Last segment of a robot's thumb, which presses on whatever the hand holds. Datum: its joint axis (y), x to the end of the thumb, z to the back.
- Joint: the segment before ends in a tongue 6.4 mm wide and 6.2 in radius, with a 3 x 14 pin in two 3 x 7 x 3 bearings. Its shoulder stands 7.3 mm behind the axis. Travel 0 to 80°, with a firm stop when straight.
- Straightening cord: arrives along the back, pulled by a spring with up to 7 N. Its length must be adjustable from outside when the hand is set up.
- Bending tendon: 0.6 mm line on the palm side, up to 35 N at stall.
- Length beyond the axis: 24 to 30 mm; width 16 at most.
- No sharp edges toward the object.
- 40 a year.

I shape it as a tapering block, 6.8 mm in radius at the joint and 5 at the end, which lies 26 mm beyond the axis, with its edges rounded by 2.2 mm. Sintered PA12 is tough enough for gripping and needs no tool for 40 a year.

The joint end is a fork 15 mm wide with a 7 mm gap. Its bearing seats are reamed from outside and end on 1 mm lips. A heel on the back meets the shoulder of the segment before and stops the thumb when it is straight.

The cord has to be reset from outside, so it ends under a small screw. A 3 mm hole at x 18 takes a brass M2 insert, as a thread in the nylon would wear with each adjustment. The screw's head sits in a recess 5.5 mm across.

An open slot, 1.6 mm wide, leads to that hole along the back, so the cord can be laid in without threading.

The bending tendon is knotted in the same 3 mm hole. With a slot open to the palm side, only friction would keep the knot, at up to 35 N, from slipping out toward the object. So a closed hole of 1.6 mm at z -3 leads there from the fork's gap; this line is threaded, and a knot 2 to 2.5 mm thick bears on the hole's end.

The fork's gap and the 3 mm hole are cut after the block is rounded, which by itself would leave square edges toward the object, and the brief forbids them. Both are therefore rounded by 0.5 mm on the palm side. The gap's inner corners have a radius of 1 mm, so that its rounding runs through them.

The model, in FreeCAD:

```python
"""Thumb tip."""

import math
import FreeCAD as App
import Part
from FreeCAD import Vector

BOTH = (-1, 1)
GAP = 0.5  # between prints that turn on each other
TIGHT = 0.05  # on the diameter, where pins, bearings and splines are pressed into prints
LEAD_IN = 0.4
FINGER_BEARING = (3, 7, 3)  # 683
THUMB_LINKS = (45, 32, 26)
FINGER_W = 15
FORK_W = 7
FORK_R = 6.8
FORK_DEPTH = 8
TENDON_WAY = 1.6
HEEL = (5.8, 5.6)
TIP_INSERT = (8, 3.6)  # back from the tip; height of its seat
TENDON_Z = -3  # height of the closed hole for the bending tendon
SOFT = 0.5  # radius of the cut edges that the object can touch
X, Y, Z = Vector(1, 0, 0), Vector(0, 1, 0), Vector(0, 0, 1)


def block(x0, x1, y0, y1, z0, z1):
    return Part.makeBox(abs(x1 - x0), abs(y1 - y0), abs(z1 - z0), Vector(min(x0, x1), min(y0, y1), min(z0, z1)))


def rod(d, start, end):
    way = end - start
    return Part.makeCylinder(d / 2, way.Length, start, way)


def pad(axis, x0, x1, y0, y1, z0, z1, radius):
    """A block with its edges along the axis rounded."""
    box = block(x0, x1, y0, y1, z0, z1)
    return box.makeFillet(radius, [e for e in box.Edges if abs(e.tangentAt(e.FirstParameter).dot(axis)) > 0.9])


def lobe(p, r, q, s, a, b):
    """Two circles, of radius r at p and s at q, with their tangents, extruded along Y from a to b."""
    heading = math.atan2(q[1] - p[1], q[0] - p[0])
    opening = math.acos((r - s) / math.hypot(q[0] - p[0], q[1] - p[1]))

    def on(c, radius, turn):
        return Vector(c[0] + radius * math.cos(heading + turn), a, c[1] + radius * math.sin(heading + turn))

    outline = Part.Wire([
        Part.Arc(on(p, r, opening), on(p, r, math.pi), on(p, r, -opening)).toShape(),
        Part.LineSegment(on(p, r, -opening), on(q, s, -opening)).toShape(),
        Part.Arc(on(q, s, -opening), on(q, s, 0), on(q, s, opening)).toShape(),
        Part.LineSegment(on(q, s, opening), on(p, r, opening)).toShape(),
    ])
    return Part.Face(outline).extrude(Y * (b - a))


def bore(at, z_dir, d, depth):
    """A blind hole down from a place with its Z along z_dir, with a lead-in."""
    r = d / 2
    profile = [(0, 0.1), (r + LEAD_IN, 0.1), (r, 0.1 - LEAD_IN), (r, -depth), (0, -depth), (0, 0.1)]
    face = Part.Face(Part.makePolygon([Vector(x, 0, z) for x, z in profile]))
    hole = face.revolve(Vector(0, 0, 0), Z, 360)
    return hole.transformed(App.Placement(at, App.Rotation(Z, z_dir)).toMatrix())


def bearing_seats():
    """For the two ball bearings of a finger fork: pressed on their pin, they are kept in by the lips between them."""
    ways = [Y * s for s in BOTH]
    return [rod(5.4, Y * -10, Y * 10),
            *[bore(way * (FINGER_W / 2), way, FINGER_BEARING[1] - TIGHT, FINGER_BEARING[2]) for way in ways]]


def nearest_edge(shape, x, y, z):
    point = Part.Vertex(x, y, z)
    return min(shape.Edges, key=lambda e: e.distToShape(point)[0])


def finger_blank(end, radius):
    part = lobe((0, 0), FORK_R, (end, 0), radius, -FINGER_W / 2, FINGER_W / 2)
    part = part.makeFillet(2.2, [e for e in part.Edges if e.BoundBox.YLength < 0.1])
    part = part.cut(pad(Z, -10, FORK_DEPTH, -FORK_W / 2, FORK_W / 2, -10, 10, 1))
    part = part.makeFillet(SOFT, [nearest_edge(part, FORK_DEPTH, 0, -FORK_R)])  # runs on round the whole gap
    # the heel's halves start within that rounding
    part = part.fuse([pad(Y, -FORK_R - GAP, 0, s * (FORK_W + SOFT) / 2, s * HEEL[0], 0.5, HEEL[1], 0.6) for s in BOTH])
    return part.removeSplitter().cut(bearing_seats()).removeSplitter()


length = THUMB_LINKS[2]

back, height = TIP_INSERT
part = finger_blank(length - 5, 5)
part = part.cut([rod(3, Vector(length - back, 0, -10), Vector(length - back, 0, 10)),
                 rod(5.5, Vector(length - back, 0, height), Vector(length - back, 0, 10))]).removeSplitter()
part = part.makeFillet(SOFT, [nearest_edge(part, length - back, 1.5, -FORK_R)])  # the hole's rim on the palm side
# an open slot for the cord, and a closed hole on whose end the tendon's knot bears
part = part.cut([block(0, length - back, -TENDON_WAY / 2, TENDON_WAY / 2, height, 10),
                 rod(TENDON_WAY, Vector(FORK_DEPTH - 1, 0, TENDON_Z), Vector(length - back, 0, TENDON_Z))])

result = part.removeSplitter()
Part.show(result)
```
